An oil swivel on a grab needs its top closed and its bearing kept down. The housing's top face is the datum. It is 148 mm across and has four M6 threads, 14 mm deep, on a 104 mm circle.

The ball bearing, 60 × 78 × 10 mm, lies flush with that face. Its outer ring is still and reaches in to 69 mm diameter; its inner ring turns with the spindle. A circlip 68 mm across lies on the inner ring, and the spindle's end stands up 7 mm.

A sheet cover above leaves 29 mm of height, screw heads included. No oil pressure gets here, only a film past the top seal, and the axial load is light. The space is dusty when opened for service. We build 80 swivels a year.

The cover may touch the bearing's outer ring but nothing that turns. A recess 74 mm across does both: its rim overlaps the 78 mm ring by 2 mm all round and passes the 68 mm circlip with 3 mm to spare. At 9 mm deep it clears the spindle's end by 2 mm.

It is a plain disc turned from C45, 124 mm across and 14 mm high, drilled for four M6 screws and blackened. The recess leaves a 5 mm roof, ample without pressure. M6 × 25 screws then reach 11 mm into the housing, and their heads end 20 mm up, inside the 29 mm allowed.

The diameter leaves 6.7 mm of metal outside the screw holes and stays within the housing's face.

The part in build123d (millimetres):

```python
"""Swivel cover."""

import math
from build123d import *

SWIVEL_COVER_D, SWIVEL_COVER_H, SWIVEL_COVER_ROOM, SWIVEL_COVER_CIRCLE = 124, 14, (74, 9), 104
CLEAR = {3: 3.4, 6: 6.6, 8: 9, 10: 11, 12: 13.5, 16: 17.5, 20: 22, 24: 26}
UP = (Align.CENTER, Align.CENTER, Align.MIN)


def sin(degrees):
    return math.sin(math.radians(degrees))


def cos(degrees):
    return math.cos(math.radians(degrees))


def polar(r, degrees):
    return Vector(r * cos(degrees), r * sin(degrees))


SWIVEL_COVER_BOLTS = [polar(SWIVEL_COVER_CIRCLE / 2, a) for a in (45, 135, 225, 315)]

with BuildPart() as part:
    Cylinder(SWIVEL_COVER_D / 2, SWIVEL_COVER_H, align=UP)
    chamfer(part.edges().sort_by(Axis.Z)[-1], 1)
    Cylinder(SWIVEL_COVER_ROOM[0] / 2, SWIVEL_COVER_ROOM[1], align=UP, mode=Mode.SUBTRACT)
    with Locations(*SWIVEL_COVER_BOLTS):
        Hole(CLEAR[6] / 2)

result = part.part
```
